A battery of about 75 x 35 mm, with an action camera, is strapped to a smooth metal deck: 0.3 kg together, pressing with up to 20 N at full thrust. It must not slide or chafe. Design what goes between.

From the midpoint of the first four screws below, nose to -y, in mm: the deck is 37 wide here at its narrowest, and in the middle its front edge is at y = -37.3. Flush M3 screws with 6 mm heads at (±15.25, ±15.25) must stay reachable with the pad in place, and so must the key sockets of two more at (±15.5, -31.5). Keep open the lead hatch (17 wide, y = 26.5 to 49), the tie slots beside it at (±11.7, 36), 6 long, and four triangular windows lying 4.9 to 13.8 out from that midpoint on each axis, point inward and 17.8 across the base, with corners rounded by 1. An antenna holder starts at y = 59.5.

Outdoors, summer and winter. 1,000 a year.

Rubber gives the grip, and EPDM stands sun and cold. It is 1.5 mm thick with an adhesive back. The screws under the battery are flush, so the pad need not lift the pack over their heads. Four button heads stand 1.65 mm high at (±30, ±26.4), well outside a pack 35 mm wide.

It runs from y = -36.7 to 52.3, longer than the battery, so the pack can be shifted to trim the balance. It stays at least 0.6 mm inside the deck's outline, so that no rubber sticks out past it to be peeled up. A gap of 0.2 mm would be too little: the deck's top edge is bevelled by 0.3 mm, so the last 0.1 mm of rubber would have nothing to stick to, and a die-cut edge can stray by a few tenths more. Where the deck is narrowest, the flanks therefore lie 0.7 mm inside it, at x = ±17.8, which is still wider than the battery.

Notches 7 mm wide, open to the flanks, leave the four 6 mm screw heads free. The front corners are cut back for the other two. The hatch opening widens to 26.6 mm at y = 36 to free the tie slots, and the deck's windows are repeated. Hatch and windows are cut 0.7 mm larger all round than the deck's, the hatch 18.4 mm wide and from y = 25.8 to 49.7. The deck's own size would be too tight: the hatch's edge is bevelled by 0.3 mm as well, so that much rubber would hang free around it, and a stray cut would narrow any of these openings. A fifth window near the nose, 20.4 x 11.9 mm, is the pad's own: the deck is whole beneath it, and it saves about 0.4 g.

All of this is one flat outline with rounded corners, so a steel-rule die cuts it in one stroke, and it is stuck down as one piece.

The part in build123d (millimetres):

```python
"""Battery pad."""

from math import cos, radians, sin
from build123d import *

PAD_T = 1.5
BODY_X = 18.5  # half the deck's width at its narrowest
PLAY = 0.1
STACK = 30.5 / 2  # the four screws that the notches free lie on a 30.5 mm square
ARM_ANGLE = 37
PAD_GAP = 0.7  # from the edges of the deck's flanks and openings: 0.3 of bevel, and the rest for the die's stray
PAD_X_WINDOW = [(3.9, 0, 1.7), (14.5, -10.6, 1.7), (14.5, 10.6, 1.7)]  # the deck's windows, larger by the gap all round
HATCH_W, HATCH_Y0, HATCH_Y1 = 17, 26.5, 49  # in the deck
TIE_SLOTS = [(11.7, 36, 6, 2.2), (5, 56.5, 5, 2.8)]  # x, y, length, width
PAD_HALF = [(7.6, -36.7, 2), (13, -28.8, 2), (BODY_X - PAD_GAP, -28.8, 2.5), (BODY_X - PAD_GAP, 52.3, 3)]
PAD_NOTCH_W = 7
PAD_WINDOW = [(6, -32.5, 2.5), (10.2, -27, 3), (10.2, -20.6, 2.5)]
PAD_EAR_X, PAD_EAR_L = 13.3, 8
QUADRANTS = [(-1, 1), (-1, -1), (1, 1), (1, -1)]
ARM_COS, ARM_SIN = cos(radians(ARM_ANGLE)), sin(radians(ARM_ANGLE))


def outline(corners):
    """A face within straight sides and rounded corners."""
    with BuildSketch() as sketch:
        with BuildLine():
            FilletPolyline([c[:2] for c in corners], radius=[c[2] for c in corners], close=True)
        make_face()
    return sketch.sketch


def both_sides(half):
    return half + [(-x, y, r) for x, y, r in reversed(half) if x]


def on_arm(along, across, quadrant=(1, 1)):
    """Place in plan of a point measured from one of the four notched screws, along and across a line at ARM_ANGLE to x."""
    return (quadrant[0] * (STACK + along * ARM_COS - across * ARM_SIN), quadrant[1] * (STACK + along * ARM_SIN + across * ARM_COS))


INNER_SCREWS = [on_arm(0, 0, q) for q in QUADRANTS]


def hatch(gap=0):
    """The deck's hatch, larger by the gap all round."""
    with BuildSketch() as opening, Locations((0, (HATCH_Y0 + HATCH_Y1) / 2)):
        RectangleRounded(HATCH_W + 2 * gap, HATCH_Y1 - HATCH_Y0 + 2 * gap, 1.5 + gap)
    return opening.sketch


with BuildPart() as pad:
    with BuildSketch() as plan:
        add(outline(both_sides(PAD_HALF)))
        with Locations([(x + (2 if x > 0 else -2), y) for x, y in INNER_SCREWS]):
            SlotCenterToCenter(4, PAD_NOTCH_W, mode=Mode.SUBTRACT)
        fillet(plan.vertices().filter_by(lambda v: abs(v.X) > BODY_X - PAD_GAP - PLAY and abs(abs(v.Y) - STACK) < 4), 2)
        add(hatch(PAD_GAP), mode=Mode.SUBTRACT)
        with Locations((0, TIE_SLOTS[0][1])):
            RectangleRounded(2 * PAD_EAR_X, PAD_EAR_L, 2, mode=Mode.SUBTRACT)
        fillet(plan.vertices().filter_by(lambda v: abs(abs(v.X) - HATCH_W / 2 - PAD_GAP) < PLAY and abs(v.Y - TIE_SLOTS[0][1]) < 5), 1.5)
        add(outline(both_sides(PAD_WINDOW)), mode=Mode.SUBTRACT)
        with PolarLocations(0, 4):
            add(outline(PAD_X_WINDOW), mode=Mode.SUBTRACT)
    extrude(amount=PAD_T)

result = pad.part
```
